A camera pod is held from both sides by cranked metal links, and this part hides the screws and a 1.5 mm lead on the outside of one link. Take as datum the link's first flat, where it crosses the roll axis: the link runs 41 mm outward, turns through a 45° slope to 54 mm out and 13 mm down, and goes straight on to a disc 38 mm across, centred 62 mm down. Its sides have casting draft, so its outer face is 19.3 mm wide on the slope and 20.9 mm where it meets the disc. On the aircraft this "down" points forward, and the link's width stands upright. The lead comes out of a groove, 4.9 mm wide and 3.2 mm deep in the first flat, that ends in the slope, and enters the disc's centre, round which four screw heads, 1.6 mm high, lie on a 26 mm circle; the cover meets rain and light knocks, carries nothing else, and 16,000 are needed a year.

The tallest thing underneath is the lead as it turns into the disc, so I give the cover 3.3 mm of room inside and a 1.2 mm wall. It stands 4.5 mm off the link. That clears the 1.6 mm screw heads too.

It is a hood in PC-ABS, open toward the link, and comes straight out of a two-part mould. It starts on the slope, level with the first flat, follows the link down as a bar about 18 mm wide, and ends in a round cap of 37.6 mm over the disc. The cap's edge lies 0.2 mm inside the disc's, so small errors in bonding don't overhang there. The bar is up to 18.5 mm wide on the slope's 19.3 mm of metal, which puts its edge at least 0.3 mm inside the link's. A bar 1 mm wider would overhang there by 0.1 mm a side.

A notch about 5 mm wide at the upper end lets the lead in from its groove. It reaches 46 mm out, which leaves 2.3 mm between its end and the lip of the groove's floor for the 1.5 mm lead. A notch 1.5 mm shorter would leave 1.55 mm, and moulding and casting scatter by more than that play, so the lead could be pinched. Rain gets in by the notch too, and a closed rim would hold it, up to the hole where the lead enters the disc. So the rim has a drain 3 mm wide and 1.5 mm high on both sides of the cap, 62 mm down, and one is lowest on either link. The adhesive must leave that one open and fill the upper one, or rain would run in by it straight down to the lead's hole. Roof and walls meet in 0.6 mm fillets inside. The shape is symmetrical about the link's middle, so the same cover fits either side. It is bonded, so reaching the screws means prising it off.

The part in build123d (millimetres):

```python
"""Yoke cover."""

import math
from build123d import *

DRAFT = 0.7
SHUT_OFF = 3
HOUSING_ZS = (-19, -26)
GIMBAL_D = 38
GIMBAL_LONG = 19
LINK_T, LINK_W, CENTRE_Y, CENTRE_Z, ROLL_Y, YOKE_HALF = 5, 22, -11, -135, 51, 49
PAN_KNEE, YOKE_KNEE, PAN_COVER, YOKE_COVER, LINK_COVER_WALL = 24, 41, 7, 4.5, 1.2
X = Vector(1, 0, 0)
Y = Vector(0, 1, 0)
FLANK = Plane.YZ  # sketches of (y, z), extruded along x
FRONT = Plane((0, 0, 0), X, -Y)  # sketches of (x, z), extruded toward -y


def sin(degrees):
    return math.sin(math.radians(degrees))


def tan(degrees):
    return math.tan(math.radians(degrees))


def outline(corners, radius=0):
    """A face through corners (x, y), rounded by radius; a corner (x, y, r) has its own."""
    spots, edges, ends = [Vector(*c[:2]) for c in corners], [], []
    for k, here in enumerate(spots):
        r = corners[k][2] if len(corners[k]) > 2 else radius
        a, b = (spots[k - 1] - here).normalized(), (spots[(k + 1) % len(spots)] - here).normalized()
        half = a.get_angle(b) / 2
        ends.append((here + a * (r / tan(half)), here + b * (r / tan(half))))
        if r:
            edges.append(Edge.make_three_point_arc(ends[k][0], here + (a + b).normalized() * (r / sin(half) - r), ends[k][1]))
    edges += [Edge.make_line(ends[k - 1][1], ends[k][0]) for k in range(len(spots)) if (ends[k - 1][1] - ends[k][0]).length > 1e-6]
    return Face(Wire.combine(edges)[0])


def oblong(x0, x1, y0, y1, radius=0):
    return outline([(x0, y0), (x1, y0), (x1, y1), (x0, y1)], radius)


def centred(width, height, radius=0, at=(0, 0)):
    return oblong(at[0] - width / 2, at[0] + width / 2, at[1] - height / 2, at[1] + height / 2, radius)


def pad(face, start, end, draft=0, on=Plane.XY):
    """A sketch extruded from one height over a plane to another, narrowing by the draft as it goes."""
    face = on.offset(start) * face
    rise = on.z_dir * (end - start)
    if not draft:
        return Solid.extrude(face, rise)
    return Solid.extrude_taper(face if face.normal_at().dot(rise) > 0 else -face, rise, draft)


def coved(solid, radius, toward):
    """Rounds the edges at one end of a solid. Cut as a hollow, it leaves a fillet between floor and walls."""
    return solid.fillet(radius, solid.faces().sort_by(Axis((0, 0, 0), toward))[-1].edges())


def peg(at, along, d, length, draft=0):
    """A round boss or pin, d across at its foot."""
    foot = Plane(at, z_dir=along)
    return Solid.make_cone(d / 2, d / 2 - length * tan(draft), length, foot) if draft else Solid.make_cylinder(d / 2, length, foot)


def listed(solids):
    return [s for item in solids for s in (listed(item) if isinstance(item, (list, tuple)) else item.solids())]


def join(*solids):
    add(listed(solids))


def cut(*solids):
    add(listed(solids), mode=Mode.SUBTRACT)


PAN_BELL_Z = HOUSING_ZS[1] - GIMBAL_LONG
LINKS = {"pan": (PAN_KNEE, ROLL_Y + GIMBAL_LONG, PAN_BELL_Z - CENTRE_Z, PAN_COVER),  # knee, run, drop, depth of the cover
         "yoke": (YOKE_KNEE, YOKE_HALF, ROLL_Y - CENTRE_Y, YOKE_COVER)}


def link_line(kind, out):
    """A line along a link, so far outside its outer face: from the roll axis round the crank to the disc's centre."""
    knee, run, drop, _ = LINKS[kind]
    back, shift = run + LINK_T, out * tan(22.5)
    return [(0, out), (knee + shift, out), (back + out, knee - back + shift), (back + out, -drop)]


def link_hood(kind, inset=0):
    knee, run, drop, deep = LINKS[kind]
    _, _, bend, foot = link_line(kind, deep - inset)
    shoulder = knee + (deep - inset) / sin(45) + 0.6 + inset
    profile = outline([(knee - 3, -0.2 - inset), (shoulder, -0.6 - inset, 3), (*bend, 6), foot, (knee - 3, -drop)])
    bar = pad(profile, -20, 20, on=FLANK) & pad(centred(LINK_W - 3.4 - 2 * inset, 400), 3 - knee, -run - 30, DRAFT, FRONT)
    boss = peg((0, run + LINK_T - 1, -drop), Y, GIMBAL_D - 0.2 - 2 * inset, deep + 1 - inset, 6)
    if inset == LINK_COVER_WALL:  # roof and walls meet in fillets
        bar, boss = bar.fillet(inset / 2, [e for e in bar.edges() if abs(e.center().X) > 1 and e.center().Y > knee - 2 and e.center().Z > 1 - drop]), coved(boss, inset / 2, Y)
    return bar.fuse(boss)


def link_inside(kind, out=0):
    line = link_line(kind, out)
    return pad(outline([(-30, out), *line[1:3], (line[3][0], -200), (-30, -200)]), -60, 60, on=FLANK)


def cover_notch(kind):
    knee = LINKS[kind][0]
    return pad(centred(5.5, 6.5), 3 - knee, -knee - 5, SHUT_OFF, FRONT)


def cover_drains(kind):
    """A gap in the cap's rim on both sides; the adhesive fills the upper one."""
    _, run, drop, _ = LINKS[kind]
    rim = run + LINK_T
    return pad(centred(GIMBAL_D + 2, 3.2, at=(0, -drop)), 1 - rim, -rim - 1.5, SHUT_OFF, FRONT)


kind = "yoke"

with BuildPart() as cover:
    join(link_hood(kind))
    cut(link_hood(kind, LINK_COVER_WALL), link_inside(kind), cover_notch(kind), cover_drains(kind))

result = cover.part
```
